- Carries the worm shaft of a rotary table. Turned by 105°, it takes the worm out of its wheel, so that the table spins freely.
- Datum: outer face of the housing's arm; depths run inwards.
- Housing bore: 56 mm to 102 mm deep, then 55 mm to 173 mm, where the worm's room begins. Cross holes enter it at 38 mm (8 mm stop pin, mesh screw) and 81 mm (locking cotter).
- Stop pin and mesh screw come from above, 4.4 mm and 24.3 mm nearer the wheel than the bore's axis.
- Stop pin: its tip stays 22 mm from the bore's axis. It holds the sleeve lengthwise and ends its turn; the mesh screw ends the return.
- Worm in mesh: axis 6.8 mm below the bore's axis and 1.8 mm towards the wheel. Teeth overlap by 8 mm.
- Shaft: 25 mm in the inner bush, 24 mm from 148 mm deep outwards, then 20 mm from 50 mm deep outwards. Bushes 25 × 32 × 25 inside and 20 × 26 × 25 outside; O-ring 19.5 × 3.55 behind the latter; thrust bearing at 175 mm.
- A flange screws to the outer end.
- Thrust 3.6 kN; grease inside, coolant outside. 40 a year.

The worm must move out by more than 8 mm. With the bore 7 mm off centre, a turn of 105° moves it 7 × (1 + 0.26) = 8.8 mm, so the teeth part by 0.8 mm.

The sleeve is C45, turned outside on a centre and then bored off centre from both ends, with a seat for a bush at each.

A groove 8.2 mm wide takes the stop pin, which holds the sleeve lengthwise while it turns. Two pegs, pressed into reamed holes in the groove's floor, meet the pin and the mesh screw. The groove is 7.5 mm deep, so the pegs stay inside the outline and the sleeve slides in with them fitted. Here the bore narrows from 25 to 22 mm, round the thinner shaft, which keeps 2.5 mm of wall under the groove.

The inner 74 mm is 55 mm across, 1 mm less than the rest. Its O-ring thus passes the cross holes unsqueezed and seals only beyond them. Three M6 threads for the flange sit in the thick side.

The model, in build123d:

```python
"""Sleeve. z runs outwards along its axis, from the level of the table's axis; the outer face of the housing's arm lies at z = 226.
x points from the sleeve's axis to the worm's."""

import math
from collections import namedtuple
from build123d import *

Turned = namedtuple("Turned", "outside inside grooves", defaults=((), ()))  # (radius, z) outlines; grooves as (root diameter, z, width)
Holes = namedtuple("Holes", "name kind d depth places along counterbore countersink pitch", defaults=((0, 0, -1), None, None, None))
COARSE = {3: 0.5, 4: 0.7, 5: 0.8, 6: 1, 8: 1.25, 10: 1.5, 12: 1.75}
UP = (Align.CENTER, Align.CENTER, Align.MIN)


def polar(r, angle, *z):
    return (r * math.cos(math.radians(angle)), r * math.sin(math.radians(angle)), *z)


def tan(angle):
    return math.tan(math.radians(angle))


def steps(z, *rungs, edge=0.5):
    """Outline of a stepped shaft from (diameter, end) rungs, with its edges broken; of a bore, if edge is negative."""
    points, sizes = [], [None, *(d for d, _ in rungs), None]
    for before, (d, end), after in zip(sizes, rungs, sizes[2:]):
        first, last = (edge * bool(d and (other is None or (d - other) / edge > 2)) for other in (before, after))
        points += [(d / 2 - first, z), (d / 2, z + abs(first)), (d / 2, end - abs(last)), (d / 2 - last, end)]
        z = end
    return list(dict.fromkeys(points))


class WormPair:
    """A right-hand worm and its throated wheel, 20 degrees."""

    def __init__(self, module, starts, teeth, helix, length, face, shift=0, backlash=0.2):
        self.module, self.starts, self.teeth, self.helix, self.length, self.face = module, starts, teeth, helix, length, face
        self.shift, self.backlash, self.ratio = shift, backlash, starts / teeth
        self.lead = math.pi * module * starts / math.cos(math.radians(helix))
        self.worm_r, self.wheel_r = self.lead / tan(helix) / math.tau, self.lead / self.ratio / math.tau
        self.centres = self.worm_r + self.wheel_r + shift * module
        self.worm_d, self.wheel_d = 2 * (self.worm_r + module), 2 * (self.wheel_r + (1 + shift) * module)
        self.depth = 2.25 * module
        self.root_width = self.lead / starts / 2 - 2.5 * module * tan(20)


SLIP = 0.03
TABLE_GEAR = WormPair(4, 1, 90, 5, 56, 24, shift=-0.75)
ARM_END = 226
ECCENTRIC = 7
ECCENTRIC_ANGLE = 255
THROW = 105
SLEEVE_D = 56
SLEEVE_START = 51
SEAL_SEAT_D, SEAL_SEAT_END = 55, 125  # its inner end is thinner, so that the O-ring passes the cross holes untouched
WORM_U = TABLE_GEAR.centres
SLEEVE_U = WORM_U - polar(ECCENTRIC, ECCENTRIC_ANGLE)[0]
GROOVE_Y, GROOVE_R, PIN_U, PIN_D, PIN_TIP, PEG_D = 188, 20.5, 198, 8, 22, 6
PIN_EDGE = (PIN_U + PIN_D / 2 - SLEEVE_U, PIN_TIP)
PEG_ANGLES = (180, math.degrees(math.atan2(PIN_EDGE[1], PIN_EDGE[0]) - math.asin(PEG_D / 2 / math.hypot(*PIN_EDGE))) - THROW)


def frame(at, z, x=None):
    return Location(Plane(at, x_dir=x, z_dir=z))


def spin(points, mode=Mode.ADD):
    with BuildSketch(Plane.XZ) as section:
        with BuildLine():
            Polyline(*points, close=True)
        make_face()
    revolve(section.sketch, Axis.Z, mode=mode)


def turn(shape):
    (_, z0), (_, z1) = shape.outside[0], shape.outside[-1]
    spin([(0, z0), *shape.outside, (0, z1)])
    if shape.inside:
        spin([(0, shape.inside[0][1]), *shape.inside, (0, shape.inside[-1][1])], Mode.SUBTRACT)
    for d, z, width in shape.grooves:
        spin([(d / 2, z), (d, z), (d, z + width), (d / 2, z + width)], Mode.SUBTRACT)


def drill(table):
    for h in table:
        with Locations(*[frame(p, h.along) for p in h.places]):
            Cylinder(h.d / 2, h.depth, align=UP, mode=Mode.SUBTRACT)
            if h.kind == "tap":
                pitch = h.pitch or COARSE[h.d]
                Cylinder(round(h.d - pitch - 0.001, 1) / 2, h.depth + 3 * pitch, align=UP, mode=Mode.SUBTRACT)
            if h.counterbore:
                Cylinder(h.counterbore[0] / 2, h.counterbore[1], align=UP, mode=Mode.SUBTRACT)
            if h.countersink:
                Cone(h.countersink / 2, 0, h.countersink / 2, align=UP, mode=Mode.SUBTRACT)


SLEEVE_END = ARM_END + 0.1
SHANK_D = 24
SHANK_END = 176
SLEEVE = Turned(steps(SLEEVE_START, (SEAL_SEAT_D - SLIP, SEAL_SEAT_END), (SLEEVE_D - SLIP, SLEEVE_END), edge=1),
                grooves=[(2 * GROOVE_R, GROOVE_Y - PIN_D / 2 - 0.1, PIN_D + 0.2), (SEAL_SEAT_D - 4, 100, 3.15)])
TAIL_BUSH_Y, SHAFT_SEAL_W = SLEEVE_END - 25, 5
SLEEVE_BORE = [*steps(SLEEVE_START, (32, SLEEVE_START + 27), (SHANK_D + 1, SHANK_END + 2.5), edge=-0.5)[:-1],
               *steps(SHANK_END + 2, (22, TAIL_BUSH_Y - SHAFT_SEAL_W), (26, SLEEVE_END), edge=-0.5)[1:]]
FLANGE_SCREWS, PEG_SEAT = [polar(26, a) for a in (135, 180, 225)], 7
SLEEVE_HOLES = [Holes("flange screws", "tap", 6, 13, [(x + ECCENTRIC, y, SLEEVE_END) for x, y in FLANGE_SCREWS]),
                *[Holes("stop peg", "ream", PEG_D, PEG_SEAT, [polar(GROOVE_R, ECCENTRIC_ANGLE - a, GROOVE_Y)], polar(-1, ECCENTRIC_ANGLE - a, 0)) for a in PEG_ANGLES]]

with BuildPart() as sleeve:
    turn(SLEEVE)
    with BuildPart(mode=Mode.PRIVATE) as bore:
        spin([(0, SLEEVE_START), *SLEEVE_BORE, (0, SLEEVE_END)])
    add(Pos(ECCENTRIC, 0) * bore.part, mode=Mode.SUBTRACT)
    drill(SLEEVE_HOLES)

result = sleeve.part
```
